- Insulates the top of a drone's cold box, at 2 to 8 °C inside and up to 35 °C outside.
- Datum: aircraft centre, x aft, y to starboard, z from the ground.
- It lies on the side and front insulation, whose upper edges are at z = 262.
- Box walls at that height: y = ±163 and x = −234.5, leaning out by 1°.
- Door: a soft seal, 6 mm wide, presses forward against this part's rear edge at x = 225.8. The seal covers z = 264 to 270, with rounded upper corners.
- Temperature probe: 8 mm across, comes down through it at (185, −70); no cold air should escape there.
- Door latch parts move above z = 278.
- It carries only itself. One per aircraft, 100 a year.

The door seal sets the thickness. The rear edge must back the whole seal up to z = 270, so the panel is 8 mm thick from its support at 262. That also leaves 8 mm below the latch.

Closed-cell foam insulates, takes up no water and weighs little. The panel is cut to the walls at its underside, about 460 × 326 mm. Because the walls lean outward it goes in from above without jamming and closes the edge where it rests. The corners have a 5 mm radius.

The probe's hole is 7.7 mm, 0.3 less than the probe, so the foam closes round it without a separate seal.

Every edge is square to the sheet, so a steel-rule die cuts outline and hole in one stroke.

The model, in build123d:

```python
"""Ceiling liner. The origin is the middle of its underside, which lies at x = -4.4, y = 0, z = 262 on the aircraft."""

import math
from build123d import *

BOX_Z = 48
BOX_W = 321
BOX_FRONT = -232
BOX_R = 6
BOX_DRAFT = 1
BOX_WALL = 1.2
LINER_T, CEILING_T, LINER_Y, LINER_TOP, LINER_END, DOOR_LINER_Y, DOOR_LINER_Z = 10, 8, 159, 270, 225.8, 156, 53.5
LINER_Z, LINER_FRONT = BOX_Z + BOX_WALL + LINER_T, BOX_FRONT + 2  # the top of the floor's foam, and the front liner's back
PROBE_AT = (185, -70)
PROBE_HOLE_D = 7.7


def tan(degrees):
    return math.tan(math.radians(degrees))


def box_half_width(z):
    return BOX_W / 2 + (z - BOX_Z) * tan(BOX_DRAFT)


LINER_L, LINER_H = LINER_END - LINER_FRONT, LINER_TOP - CEILING_T - LINER_Z
BAY_Y = LINER_Y - LINER_T
CEILING_Y = box_half_width(LINER_TOP - CEILING_T) - BOX_WALL
CEILING_FRONT = BOX_FRONT + BOX_W / 2 - CEILING_Y  # against the leaning front wall
CEILING_MIDDLE = (LINER_END + CEILING_FRONT) / 2
PROBE_HOLE = (PROBE_AT[0] - CEILING_MIDDLE, PROBE_AT[1])
LINERS = {"ceiling": ((LINER_END - CEILING_FRONT, 2 * CEILING_Y), BOX_R - 1, CEILING_T), "side": ((LINER_L, LINER_H), 1, LINER_T), "front": ((2 * BAY_Y, LINER_H), 1, LINER_T),
          "door": ((2 * DOOR_LINER_Y, LINER_TOP - DOOR_LINER_Z), BOX_R - 1, LINER_T)}
which = "ceiling"

size, corner, thick = LINERS[which]
with BuildPart() as liner:
    with BuildSketch():
        RectangleRounded(*size, corner)
        if which == "ceiling":
            with Locations(PROBE_HOLE):
                Circle(PROBE_HOLE_D / 2, mode=Mode.SUBTRACT)
    extrude(amount=thick)

result = liner.part
```
